Design the pinion used at six places in a pallet shuttle's travel gearing, 1,200 a year.

- It meshes with a 40-tooth gear, module 2.5, 20°, 18 mm wide, at 85 mm centres, and at one place with its own like at 70 mm.
- Shaft: 19.96 mm, with a 6 × 6 × 32 mm parallel key; the pinion is also bonded to it with retaining compound. Worst torque 80 N m, in both directions.
- At five of the places it sits between two bearings that are 34 mm apart. The smallest have inner rings 23.8 mm outside; their outer rings stand still.
- From the first bearing, the mating gear's teeth lie between 14 and 32 mm.
- It must be possible to lock it along the shaft from the side: at four of the places through an 8 mm hole in the case, 7 mm from the first bearing, at the other two before the case is closed.
- Closed, greased case with a room of 38.75 mm radius.

Both centre distances give 28 teeth, with a tip diameter of 75 mm and 1.25 mm of room in the case. The teeth are 20 mm wide, from 13 to 33 mm, and overlap the mating gear by 1 mm on each side.

At 80 N m the tooth force is 2.3 kN, and over the 18 mm in contact the root sees 2,290/(18 × 2.5 × 0.35) = 145 MPa. The key's straight 26 mm bears 2.5 mm high in the hub: 8 kN over 65 mm² is 123 MPa. I hob the pinion from 16MnCr5 and case harden the teeth.

The remaining length is a 36 mm hub with an M6 thread opposite the keyway, in line with the hole in the case. The hub is left soft, so the thread does not turn brittle.

Both ends have bosses of 23.5 mm that touch only the bearings' inner rings. The pinion is 33.7 mm long in all, which leaves 0.3 mm of play between the bearings.

The model, in FreeCAD:

```python
"""Pinion. z = 0 is its end at the first bearing; hub and teeth follow toward -z."""

import math
import FreeCAD as App
import Part
from FreeCAD import Vector

THIN_BEARING = (20, 32, 7, 23.8)
END_FLOAT = 0.3
MODULE = 2.5
PINION_TEETH = 28
BACKLASH = 0.12
SHAFT_D, HUB_D, HUB_L, PINION_W, PINION_BOSS = 20, 36, 12, 20, 1
PINION_L = PINION_W + HUB_L + 2 * PINION_BOSS
SET_SCREW_DEPTH = PINION_BOSS + HUB_L / 2
KEYS = {6: (6, 3.5, 2.8), 8: (7, 4, 3.3)}       # DIN 6885 by width: height, depth in the shaft, depth in the hub
X = Vector(1, 0, 0)
Z = Vector(0, 0, 1)


def polar(r, angle, z=0):
    return Vector(r * math.cos(math.radians(angle)), r * math.sin(math.radians(angle)), z)


def contour(top, steps, edge, side=1):
    """(radius, z) down a stepped outside (side 1) or bore (-1), with a lead-in on every proud corner."""
    points, z = [], top
    for k, (d, length) in enumerate(steps):
        before, after = (min(edge, side * (d - steps[j][0]) / 4) if 0 <= j < len(steps) else edge for j in (k - 1, k + 1))
        r, before, after = d / 2, min(before, length / 3), min(after, length / 3)
        points += [(r - side * before, z), (r, z - before)] if before > 0 else [(r, z)]
        z -= length
        points += [(r, z + after), (r - side * after, z)] if after > 0 else [(r, z)]
    return points


def turned(outside, inside, chamfer):
    """A turned piece with a through bore, from (diameter, length) steps from the top down."""
    section = contour(0, outside, chamfer) + contour(0, inside, chamfer, -1)[::-1]
    points = [Vector(r, 0, z) for r, z in section]
    face = Part.Face(Part.makePolygon(points + points[:1]))
    return face.revolve(Vector(0, 0, 0), Z, 360)


def gear_section(module, teeth, z):
    """A 20 degree involute gear, with teeth that run on past their tips. A tooth stands on +X."""
    pitch = module * teeth / 2
    base, root, tip = pitch * math.cos(math.radians(20)), pitch - 1.25 * module, pitch + 1.1 * module
    involute = lambda r: math.degrees(math.tan(math.acos(base / r)) - math.acos(base / r))
    half = lambda r: 90 / teeth - math.degrees(BACKLASH / pitch / 2) + involute(pitch) - involute(max(r, base))
    radii = [base + (tip - base) * k / 4 for k in range(5)]
    edges = []
    for k in range(teeth):
        a = 360 * k / teeth
        flanks = []
        for s in (-1, 1):
            foot = Part.LineSegment(polar(root, a + s * half(root), z), polar(base, a + s * half(base), z))
            flank = Part.BSplineCurve()
            flank.interpolate([polar(r, a + s * half(r), z) for r in radii])
            flanks.append((foot.toShape(), flank.toShape()))
        land = Part.LineSegment(polar(tip, a - half(tip), z), polar(tip, a + half(tip), z))
        gap = Part.Arc(polar(root, a + half(root), z), polar(root, a + 180 / teeth, z),
                       polar(root, a + 360 / teeth - half(root), z))
        edges += [flanks[0][0], flanks[0][1], land.toShape(), flanks[1][1], flanks[1][0], gap.toShape()]
    return Part.Face(Part.Wire(edges))


outside = [(THIN_BEARING[3] - 0.3, PINION_BOSS), (HUB_D, HUB_L), (MODULE * (PINION_TEETH + 2), PINION_W),
           (THIN_BEARING[3] - 0.3, PINION_BOSS - END_FLOAT)]
inside = [(SHAFT_D, PINION_L - END_FLOAT)]
key = 6
set_screw = 6

length = sum(step for _, step in outside)

# The seam of the turned faces lies in a tooth gap, so that every tooth tip stays whole
blank = turned(outside, inside, 0.3).rotated(Vector(0, 0, 0), Z, 180 / PINION_TEETH)

keyway = Part.makeBox(SHAFT_D / 2 + KEYS[key][2], key, length + 2, Vector(0, -key / 2, -length - 1))

# The set screw's hole runs from outside the hub into the bore
screw_hole = Part.makeCylinder(set_screw / 2, (HUB_D - SHAFT_D) / 2 + 2,
                               Vector(-HUB_D / 2 - 1, 0, -SET_SCREW_DEPTH), X)

teeth = gear_section(MODULE, PINION_TEETH, -length - 1).extrude(Z * (length + 2))

result = blank.cut(keyway).cut(screw_hole).common(teeth)
Part.show(result)
```
